The pelvis of a 12 kg walking robot holds both hip drives and carries the torso. Take the hips' common axis, at the robot's middle, as datum. Each drive is a 50 mm square block along that axis, from 1 to 52 mm to its side, with M3 threads in its top and bottom, 16 mm ahead of and behind the axis and 16 and 36 mm to the side. Its leads plug in from behind; the one that comes from above is tied to a mount on the pelvis's back, held by an M3 screw 35 mm above the axis and 8 mm to the side. The torso's base plate lies 43 mm above the axis and is held by M4 screws from above, 17 mm behind and 19 mm ahead, 32 mm to each side. Each drive gives up to 18 Nm about the axis. A driver reaches down through the base plate to release the drives. Raised thighs roll 15° inward past the lower front corners. 150 a year.

The drives want support above and below but an open back, so the pelvis is a channel, 80 mm wide and closed in front. It is milled from 6061 in one piece, with the channel cut to 50.06 mm so that the blocks slide in with hardly any slack.

Each drive gets four M3 screws from below and two from above. Even the lower ones alone would hold 18 Nm: 18 / 0.032 = 560 N, or 280 N a screw.

Above the channel the metal is 18 mm high, for 8.6 mm of M4 thread. A pocket of 42 × 48 mm leaves a 5 mm floor there, and in it the upper screws can be reached through the base plate.

The front wall is 7.8 mm thick and cut down to 2.8 mm above and below two curved ribs, and to 1.3 mm in two upright slots of 3.6 × 16 mm. Its lower corners taper in by 7.5 mm over 17 mm, for the thighs.

The part in CadQuery (millimetres):

```python
"""Pelvis."""

import cadquery as cq

BOTH = (1, -1)
HIP_Y = 81
SLIP = 0.06
LEG_HALF = 25  # half the width across the flats
LEG_FACE = 26  # centre to output face
LEG_ACROSS = 16  # flank holes from the middle
LEG_ALONG = 10
SADDLE_WEB = 4
PELVIS_HALF, PELVIS_FRONT, PELVIS_LOW, PELVIS_LEDGE = 40, 33, -33, 2
PELVIS_TAPER = (7.5, 17)  # its lower corners give way to a lifted thigh that rolls inward
BASE_Z = 43
PLATE = 5
HIP_PITCH_Y = HIP_Y - LEG_HALF - SADDLE_WEB - LEG_FACE
GRIP = 5  # under the heads of the screws into the hip motors
CLEARANCE = {3: 3.4}
PITCH = {4: 0.7}
TAP_RUN_OUT = 1.6  # pitches of drilled hole under a blind thread


def pair(half, middle=0):
    return (middle + half, middle - half)


def outline(corners):
    """A sketch through (u, v) corners; a third number rounds that corner."""
    points = [c[:2] for c in corners]
    sketch = cq.Sketch().polygon(points + points[:1])
    for u, v, radius in (c for c in corners if len(c) == 3):
        sketch.reset().vertices(cq.selectors.NearestToPointSelector((u, v, 0))).fillet(radius)
    return sketch.reset()


def mirrored(half):
    """Corners on one side of the u axis, and their images on the other."""
    return half + [(u, -v, *r) for u, v, *r in reversed(half)]


def slab(u0, u1, v0, v1, radius=0):
    return outline([(u, v, radius) if radius else (u, v) for u, v in ((u0, v0), (u1, v0), (u1, v1), (u0, v1))])


def along_x(sketch, x0, x1):
    return cq.Workplane("YZ", origin=(x0, 0, 0)).placeSketch(sketch).extrude(x1 - x0)


def along_z(sketch, z0, z1):
    return cq.Workplane("XY", origin=(0, 0, z0)).placeSketch(sketch).extrude(z1 - z0)


def make_pelvis():
    """On its front two curved ribs run down from a ledge to the boss in the middle."""
    web, (inward, up) = LEG_HALF + 0.2, PELVIS_TAPER
    frame = [(BASE_Z, PELVIS_HALF), (PELVIS_LOW + up, PELVIS_HALF), (PELVIS_LOW, PELVIS_HALF - inward, 3)]
    pocket = [(22, 33, 5), (PELVIS_LOW + up - 4, 33, 12), (PELVIS_LOW + 5, 29.5, 5)]
    over_ribs = [(22, 26, 3.2), (13, 20, 14), (8, 10, 10)]
    under_ribs = [(-12, 10, 3), (3.5, 10, 3.2), (9.5, 22.5, 20), (22, 33, 3.2), *pocket[1:]]

    top = along_x(slab(-PELVIS_HALF, PELVIS_HALF, LEG_HALF + SLIP, BASE_Z), -LEG_HALF, web)
    bottom = along_x(slab(-PELVIS_HALF, PELVIS_HALF, -LEG_HALF - GRIP, -LEG_HALF), -LEG_HALF, web)
    bottom = bottom.edges("|X and <Z").chamfer(1.5)
    front = along_x(outline([(v, u, *r) for u, v, *r in mirrored(frame)]), web, PELVIS_FRONT)
    part = front.union(top).union(bottom)

    for corners, floor in ((pocket, 6), (over_ribs, 3), (under_ribs, 3)):
        part = part.cut(along_x(outline([(v, u, r) for u, v, r in mirrored(corners)]), LEG_HALF + floor, PELVIS_FRONT))
    for y in pair(30.5):
        part = part.cut(along_x(slab(y - 1.8, y + 1.8, -11, 5, 1.7), LEG_HALF + 1.5, PELVIS_FRONT))
    part = part.cut(along_x(slab(-33, 33, 32, 60, 5), LEG_HALF + 3, PELVIS_FRONT))
    part = part.union(along_x(slab(-22, 22, 23, 31, 2), PELVIS_FRONT, PELVIS_FRONT + PELVIS_LEDGE))
    part = part.cut(along_z(slab(-21, 21, -24, 24, 6), LEG_HALF + GRIP, BASE_Z))

    # countersunk screws into the hip motors from below
    under = [(y, x) for x in pair(LEG_ACROSS) for y in pair(LEG_ALONG, HIP_PITCH_Y) + pair(LEG_ALONG, -HIP_PITCH_Y)]
    part = (
        part.copyWorkplane(cq.Workplane("YX", origin=(0, 0, -LEG_HALF - GRIP)))
        .pushPoints(under)
        .cskHole(CLEARANCE[3], 2.24 * 3, 90, depth=GRIP)
    )
    # cap screws from above
    over = [(x, y) for x in pair(LEG_ACROSS) for y in pair(HIP_PITCH_Y - LEG_ALONG)]
    part = (
        part.copyWorkplane(cq.Workplane("XY", origin=(0, 0, LEG_HALF + GRIP)))
        .pushPoints(over)
        .hole(CLEARANCE[3], GRIP)
    )
    # blind M4 threads for the base plate
    run_out = TAP_RUN_OUT * PITCH[4]
    thread = round(12 - (PLATE - 0.5) + run_out, 1)  # the heads lie 0.5 below the top of the base plate
    part = (
        part.copyWorkplane(cq.Workplane("XY", origin=(0, 0, BASE_Z)))
        .pushPoints([(x, y) for x in (-17, 19) for y in pair(32)])
        .cboreHole(4 - PITCH[4], 4, thread, depth=thread + run_out)
    )
    # M3 threads for the tie mounts
    part = (
        part.copyWorkplane(cq.Workplane("ZY", origin=(-LEG_HALF, 0, 0)))
        .pushPoints([(35, k * 8) for k in BOTH])
        .hole(3, 4)
    )
    return part


result = make_pelvis()
```
